Some servos of a walking robot carry a whole limb on their shaft, and this piece steadies the tail of such a servo in its sheet holder; sixteen a year. The holder has a floor and, square to it, a wall with a 2 mm inside bend. From the floor's top, the 20 mm wide case lies between 4 and 24 mm; its tail ends 2.9 mm from the wall, and its lugs are screwed down 27 mm nearer the limb, 48 mm apart along the 40 mm case. The wall is 2 mm thick and has two 4.2 mm holes at mid-case height, 20 mm apart, and M2 pan heads may stand on it 8 mm above and below each. A leg presses the tail toward the floor with 2 N·m; an arm tips it any way with 0.8 N·m. Cables leave the case's end face.

The tail must not move toward the floor or away from it, so the shoe is a channel round it, 20.3 mm wide and 4.4 mm deep. From the lugs to the middle of its grip are 25 mm, so a leg's 2 N·m is 80 N toward the floor. That side is a solid block 3.85 mm thick, lying on the holder. The other lip is 1.6 mm thick and sees only an arm's 800/25 = 32 N. Along the case the lugs' 48 mm are spread enough, so the ends stay open. At 36 mm the shoe also keeps clear of the cables.

Its 2.5 mm floor fills the gap behind the tail, with 0.4 mm to spare. Two 3.9 mm pegs, 1.8 mm long, enter the wall's holes and end inside the sheet. Once the servo is in, the shoe can't come out, and it needs no screw.

Four 4.8 mm holes clear the screw heads, and a 2 mm chamfer clears the bend. Pegs, pockets and holes in so small a piece suit sintered nylon, which also gives a little under shock.

The model, in CadQuery:

```python
"""Servo shoe. It lies in the corner between the holder's floor and wall, with two pegs in the wall's 4.2 mm holes.
z counts up from the floor's underside, so the floor's top is at z = 2; y points toward the limb, and the wall's inner face is at y = -21.9."""

import cadquery as cq

SERVO_WIDTH = 20
SERVO_OFFSET = 10  # output axis to the middle of the case
SHEET, BEND_R = 2, 2
GROUP_CIRCLE = 16
FORK_INSIDE = 52
CHEEK_IN = FORK_INSIDE / 2
CHEEK_OUT = CHEEK_IN + SHEET
BEARING_WIDE = 4
FLANGE_THICK = 0.9
INSERT_D, INSERT_LONG = 4.2, 3
AXIS_HIGH = 16
WALL_IN = -(CHEEK_OUT + FLANGE_THICK - BEARING_WIDE - INSERT_LONG)
SHOE_LONG, SHOE_FLOOR, SHOE_LIP, SHOE_DEEP = 36, 2.5, 1.6, 4.4
SHOE_PLAY, SHOE_PEG, SHOE_HEAD_ROOM = 0.3, 1.8, 4.8
PIVOT_HOLES = [(side * SERVO_OFFSET, AXIS_HIGH) for side in (-1, 1)]
STAND_HOLES = [(x, AXIS_HIGH + side * GROUP_CIRCLE / 2) for x, _ in PIVOT_HOLES for side in (-1, 1)]

pocket = SERVO_WIDTH + SHOE_PLAY
low, high = AXIS_HIGH - pocket / 2, AXIS_HIGH + pocket / 2
top = high + SHOE_LIP
seat = WALL_IN + SHOE_FLOOR
front = seat + SHOE_DEEP

section = [
    (WALL_IN + BEND_R, SHEET),
    (front, SHEET),
    (front, low - 0.5),
    (front - 0.5, low),
    (seat, low),
    (seat, high),
    (front - 0.5, high),
    (front, high + 0.5),
    (front, top),
    (WALL_IN, top),
    (WALL_IN, SHEET + BEND_R),
]

shoe = (
    cq.Workplane("YZ")
    .polyline(section)
    .close()
    .extrude(SHOE_LONG / 2, both=True)
    .copyWorkplane(cq.Workplane("XZ", origin=(0, WALL_IN, 0)))
    .pushPoints(STAND_HOLES)
    .circle(SHOE_HEAD_ROOM / 2)
    .cutBlind(-SHOE_FLOOR)
    .copyWorkplane(cq.Workplane("XZ", origin=(0, WALL_IN, 0)))
    .pushPoints(PIVOT_HOLES)
    .circle((INSERT_D - SHOE_PLAY) / 2)
    .extrude(SHOE_PEG)
    .faces("<Y")
    .edges()
    .chamfer(0.3)
)

result = shoe
```
